People lean on the control panel of our driverless truck, and it must not give. The panel is a flap, folded down from the roof in the same 2 mm steel sheet with a 6 mm inside radius. It is 722 mm wide, 267 mm long in the middle and leans 17° from vertical. Its foot is an arc of 660 mm radius with 70 mm corners, so it is shorter towards the sides: 184 mm at 320 mm off the middle. Design the support behind it, one piece for each side.

Take the outer corner where roof and panel meet as datum. A 6 mm plate is welded under the roof and begins 131 mm behind that corner. Switches behind the panel reach up to 271 mm from the middle, and the panel's edge is at 361 mm. Reckon with 300 N pressed 200 mm below the corner. The pieces stay inside the cabinet, in dry air. That makes 600 a year.

Without support, 300 N at 200 mm bends the flap by 300 x 200³ / (3 x 210,000 x 481) = 8 mm, even before the cut-outs weaken it. A flat web across the corner carries the push as tension and compression in its own plane, so 2 mm DC01 is plenty. It is laser cut, welded in and coated with the roof.

The web stands 320 mm off the middle, between switches and panel edge. It follows the panel's back from 14 to 165 mm below the corner, and the roof's underside from 14 mm behind the corner to the 6 mm plate. There a 16 mm high end meets the plate's edge, so the force goes into thick steel as well as the roof sheet.

The corner is cut off to clear the bend. The lower edge first runs level for 35 mm, so that the web is 36 mm deep where a 25 mm stiffener meets it, 150 mm below the corner; with 15 mm it would be only 21 mm deep there. Then the edge slopes straight back, which leaves the cabinet's middle free for cables. The piece is flat, so one shape serves both sides.

The webs hold the panel's sides, but not its middle. They stand 640 mm apart, and over that span the 267 mm of sheet alone would bend by 300 x 640³ / (48 x 210,000 x 178) = 44 mm, so it adds little to the fold's own stiffness. Pressed in the middle, a panel with the webs alone still gives at least 7 mm, as the cut-outs weaken it. So before the panel is made, a 25 x 3 mm flat, which the roof's model still lacks, must be welded on edge across the panel's back, from web to web. It is asked of the roof's designer; without it the panel's middle isn't held. Over 550 mm it runs 200 mm below the corner, between the cut-outs for screen and service port; from there its ends, each 67 mm long, are bent up and welded to the webs 150 mm below the corner. Together with the sheet there it has 10,500 mm⁴ and bends by 300 x 640³ / (48 x 210,000 x 10,500) = 0.7 mm. The bent ends take 150 N each at a lever of 33 mm and twist by 150 x 33 x 67 / (80,000 x 225) = 0.018, which adds 0.018 x 33 = 0.6 mm at most.

The part in CadQuery (millimetres):

```python
"""Console rib, drawn flat: x runs back from the panel, y up, z through the sheet. The corner of roof and panel is at x = BROW_Y (-32.8), y = 0."""

import math
import cadquery as cq

ROOF = 1545
NOSE = -126
SHEET = 2
CREASE_Z, LEAN = 1240, 17
BROW_Y = NOSE + (ROOF - CREASE_Z) * math.tan(math.radians(LEAN))
ARCH_Y = 125
ARCH_DEEP = 70
SEAT_DEEP = 124
FOOT_Y = ARCH_Y + ARCH_DEEP / 2
RIGHT = (1, 0, 0)

CONSOLE = cq.Plane(
    origin=(0, BROW_Y, ROOF),
    xDir=RIGHT,
    normal=(0, -math.cos(math.radians(LEAN)), math.sin(math.radians(LEAN))),
)

upper, lower = [CONSOLE.toWorldCoords((0, -s, -SHEET)) for s in (14, 165)]
end = FOOT_Y - SEAT_DEEP / 2
rib = (
    cq.Workplane("XY")
    .polyline([
        (BROW_Y + 14, -SHEET),
        (upper.y, upper.z - ROOF),
        (lower.y, lower.z - ROOF),
        (lower.y + 35, lower.z - ROOF),  # its foot backs the full 25 of the stiffener across the panel
        (end, -18),
        (end, -SHEET),
    ])
    .close()
    .extrude(SHEET)
)

result = rib
```
